A small vibration motor has to shake dust out of a pleated air filter after each run. Your part holds the motor and passes its shaking to the pleats.

Heights are from the pleat tips, x from the filter's middle. The pleats run across x at 10 mm pitch. Two rubber buffers hang from the hood above. Their lower faces, 20 mm across with M6 threads, are 15 mm up at x = ±112. The motor's foot is 70 × 30 mm and 3 mm thick, with two 4.5 mm holes at x = ±28; the motor reaches 29 mm above its foot's seat. The hood's ceiling is 35 mm up, and its walls are beyond x = ±130.

The motor draws 3 W for 20 seconds at a time, in fine dust. Ten a year.

The bar has to lie on the pleats in the middle and hang from the buffers at its ends, so it is a shallow hat turned upside down: 3 mm steel, laser-cut, bent and zinc-plated.

The middle is flat for about 136 mm and lies across some 13 pleats. From x = ±70 the ends rise 12 mm at 30°, so their top faces meet the buffers at 15 mm. The bar is 248 mm long, which leaves 12 mm beyond each buffer screw.

It is 30 mm wide, like the motor's foot. Two M4 threads are tapped straight into the 3 mm sheet, so no nut stands out below and cuts the pleats. The motor's top is then at 32 mm, 3 mm under the ceiling. Holes of 6.6 mm take the buffers' M6 screws.

The part in build123d (millimetres):

```python
"""Shaker bar. Hangs in the hood on two rubber buffers, and lies across the pleats with the shaker on its back."""

import math
from build123d import *

SIDES = (1, -1)  # left, right
CLEAR = {3: 3.4, 4: 4.5, 5: 5.5, 6: 6.6, 8: 9}  # ISO 273 clearance holes
PLATE = 3
PLATE_R = 4
SHEET = 2
DECK_Z = 395
FILTER_Y = 175
FILTER_H = 40
PLENUM_H = 71
SHAKER_Y, SHAKER_HOLES, SHAKER_MOUNTS, SHAKER_FOOT, SHAKER_RAMP, PLEAT_SINK = -55, 56, 224, 70, 30, 2
Y = Vector(0, 1, 0)
Z = Vector(0, 0, 1)


def at(point, axis=Z, x_way=None):
    """A place whose z runs along axis, and whose x along x_way."""
    return Location(Plane(origin=point, z_dir=axis, x_dir=x_way))


def rise(run, degrees):
    return run * math.tan(math.radians(degrees))


def bent(points, thickness, radius):
    """The section of a bent sheet, which lies left of the points; radius is inside the bends, one for all or one each."""
    corners = [Vector(*p) for p in points]
    ways = [(b - a).normalized() for a, b in zip(corners, corners[1:])]
    radii = radius if isinstance(radius, list) else [radius] * (len(corners) - 2)
    edges, ends = [], []
    for lift in (0, thickness):
        here = first = corners[0] + Z.cross(ways[0]) * lift
        for corner, before, after, inner in zip(corners[1:], ways, ways[1:], radii):
            turn = math.atan2(before.cross(after).Z, before.dot(after))
            setback = (inner + thickness * (turn > 0)) * math.tan(abs(turn) / 2)
            start = corner - before * setback + Z.cross(before) * lift
            end = corner + after * setback + Z.cross(after) * lift
            edges += [Edge.make_line(here, start), Edge.make_tangent_arc(start, before, end)]
            here = end
        ends.append((first, corners[-1] + Z.cross(ways[-1]) * lift))
        edges.append(Edge.make_line(here, ends[-1][1]))
    return Face(Wire(edges + [Edge.make_line(a, b) for a, b in zip(*ends)]))


def along(section, y0, y1, mode=Mode.ADD):
    """Extrudes a section in x and z from y0 to y1."""
    extrude(Plane.XZ.offset(-y0) * section, amount=y1 - y0, dir=Y, mode=mode)


def drill(points, axis, diameter, depth=6):
    """Holes through a wall, to depth each way from the points."""
    with Locations(*[at(p, axis) for p in points]):
        Cylinder(diameter / 2, 2 * depth, mode=Mode.SUBTRACT)


BUFFER_H = 20  # height over the plates, without studs
FLIP = Rot(180, 0, 0)
FILTER_AT = Pos(0, FILTER_Y, DECK_Z + SHEET)
SHAKER_BAR_AT = Pos(0, FILTER_Y + SHAKER_Y, DECK_Z + FILTER_H - PLEAT_SINK)
SHAKER_MOUNT_AT = [FILTER_AT * Pos(s * SHAKER_MOUNTS / 2, SHAKER_Y, PLENUM_H) * FLIP for s in SIDES]


def spot(place, x=0, y=0, z=0):
    """A point of a unit, in the common frame that filter, bar and buffers are placed in."""
    return (place * Pos(x, y, z)).position


high = spot(SHAKER_MOUNT_AT[0], z=BUFFER_H + PLATE).Z - SHAKER_BAR_AT.position.Z
half = [(SHAKER_FOOT, 0), (SHAKER_FOOT + high / rise(1, SHAKER_RAMP), high), (SHAKER_MOUNTS / 2 + 12, high)]
with BuildPart() as bar:
    along(bent([(-x, z) for x, z in half[::-1]] + half, PLATE, PLATE_R), -15, 15)
    drill([(s * SHAKER_HOLES / 2, 0, 0) for s in SIDES], Z, 4)
    drill([(s * SHAKER_MOUNTS / 2, 0, high) for s in SIDES], Z, CLEAR[6])

result = bar.part
```
